This is the left front leg of a wheeled medical stand. It runs under the patient's chair and carries one caster. Datum: the point where its centre line meets that of the rear leg; lengths run outward from there.

- The rear leg is a rectangular tube 60 wide and 25 high. The two centre lines meet at 135 degrees, and the outsides must run on flush.
- A cross tube 25 high meets the inner side from 12 mm behind the datum to 91 mm beyond it.
- The caster's threaded sleeve enters from below, 388 mm out. It is 21.8 mm across and 20 mm long, with a flange of 32 mm that stays under the leg.
- A bought plug closes the outer end. Leg and plug may reach 45 mm past the caster's axis.
- The caster pushes up with 300 N at worst.
- Wet hospital floors; 200 a year.

The rear leg sets the outside at 60 x 25, so I take stock S235 tube of that size with a 3 mm wall. It welds readily to its neighbours and can be powder-coated with them.

Beyond the cross tube the leg is a cantilever of 388 - 91 = 297 mm. The caster bends it with 300 × 0.297 = 89 N m, which is 24 MPa on a section modulus of 3,690 mm³. The tip rises by about 0.3 mm.

One saw cut at 22.5 degrees, half the 45 degree change of direction, makes both tubes meet over their full section. The other end is square at 413 mm, 25 mm past the caster, and takes a standard plug.

A single 22 mm hole goes through the lower wall only. The sleeve's flange bears under it, and the top wall stays closed against water.

The part in build123d (millimetres):

```python
"""Long leg left."""

import math
from build123d import *

NUT_D = 22
LEG_W, LEG_H, LEG_WALL, LEG_R = 60, 25, 3, 3
LONG_LEG = 413
LONG_SPLAY = 15
SHORT_SPLAY = 30
LEG_MITRE = (LONG_SPLAY + SHORT_SPLAY) / 2
CASTER_IN = 25
DOWN = (Align.CENTER, Align.CENTER, Align.MAX)


def polar(r, angle):
    return r * math.cos(math.radians(angle)), r * math.sin(math.radians(angle))


def facing(origin, normal):
    return Plane(origin=origin, z_dir=normal)


def tube_section(w, h, wall, r):
    with BuildSketch(mode=Mode.PRIVATE) as section:
        RectangleRounded(w, h, r)
        if r > wall:
            RectangleRounded(w - 2 * wall, h - 2 * wall, r - wall, mode=Mode.SUBTRACT)
        else:
            Rectangle(w - 2 * wall, h - 2 * wall, mode=Mode.SUBTRACT)
    return section.sketch


length = LONG_LEG
side = 1

with BuildPart() as tube:
    extrude(Plane.YZ.offset(-LEG_W) * tube_section(LEG_W, LEG_H, LEG_WALL, LEG_R), length + LEG_W)
    split(bisect_by=facing((0, 0, 0), (*polar(1, -side * LEG_MITRE), 0)))
    with Locations((length - CASTER_IN, 0, 0)):
        Cylinder(NUT_D / 2, LEG_H, align=DOWN, mode=Mode.SUBTRACT)

result = tube.part
```
